A small air cylinder presses the sealing head of a taping machine onto the tape. The head runs on its own rail, so cylinder and head must be joined without forcing each other sideways. We need the piece on the cylinder's rod.

Datum: the end face of the retracted rod, measured downward.

- Rod: 6 mm diameter, with an M3 inside thread 6 mm deep.
- Block on the head: its top is at 6.5 mm. A T-slot runs through it, with a mouth 7 mm wide, and below that a room 11 mm wide from 10.5 to 14.6 mm.
- Sideways float: at least 0.4 mm each way. Lost motion up and down: 0.2 mm at most.
- The head's height must be adjustable by 1 mm each way, then locked. This is done before the block is joined.
- The piece must pass a 12 mm hole in the cylinder's mounting plate when already on the rod.
- Thrust: 16 mm piston at up to 0.6 MPa, about 7,000 strokes an hour.
- Quantity: 60 a year.

A round stud with a head that hangs in the T-slot transmits push and pull, yet leaves the cylinder free to sit slightly off the rail's line. Thread, neck and head lie on one axis, so it is turned and threaded from stainless steel 303 bar.

The head is 10 mm across and 4 mm thick. In the slot it has 0.5 mm to each side and 0.1 mm of height, and it passes the 12 mm hole. The 6 mm neck also has 0.5 mm each side in the 7 mm mouth.

The M3 thread is 7.5 mm long. At the middle setting 4.5 mm is in the rod, so 3.5 to 5.5 mm engages over the adjustment and the tip never reaches the bottom. The rest takes a thin lock nut. A slot in the head's face holds the stud while the nut is tightened.

The piston gives 201 mm² × 0.6 MPa = 121 N. On the 2.3 mm relief behind the thread, 4.2 mm², that is 29 MPa.

The part in CadQuery (millimetres):

```python
"""Joint stud."""

import cadquery as cq

JOINT_NECK = (6, 10.5)
JOINT_HEAD = (10, 4)
JOINT_THREAD = (-4.5, 3)  # from the rod's end; under its lock nut the stud sets the sealing head's height by 1 each way
JOINT_SLOT = (1, 1.5)  # width, depth


def turned(*outline):
    """Revolves an outline of (diameter, z) about z."""
    points = [(d / 2, z) for d, z in outline]
    return cq.Workplane("XZ").polyline(points).close().revolve(360, (0, 0, 0), (0, 1, 0))


(tip, end), (neck, reach), (head, thick) = JOINT_THREAD, JOINT_NECK, JOINT_HEAD
slot_width, slot_depth = JOINT_SLOT

stud = turned((0, tip), (2.4, tip), (3, tip + 0.3), (3, end), (2.3, end), (2.3, end + 1.5), (neck, end + 1.5), (neck, reach), (head, reach), (head, reach + thick), (0, reach + thick))
driver_slot = (
    cq.Workplane("XY", origin=(0, 0, reach + thick))
    .rect(2 * head, slot_width)
    .extrude(-slot_depth)
)

result = stud.cut(driver_slot)
```
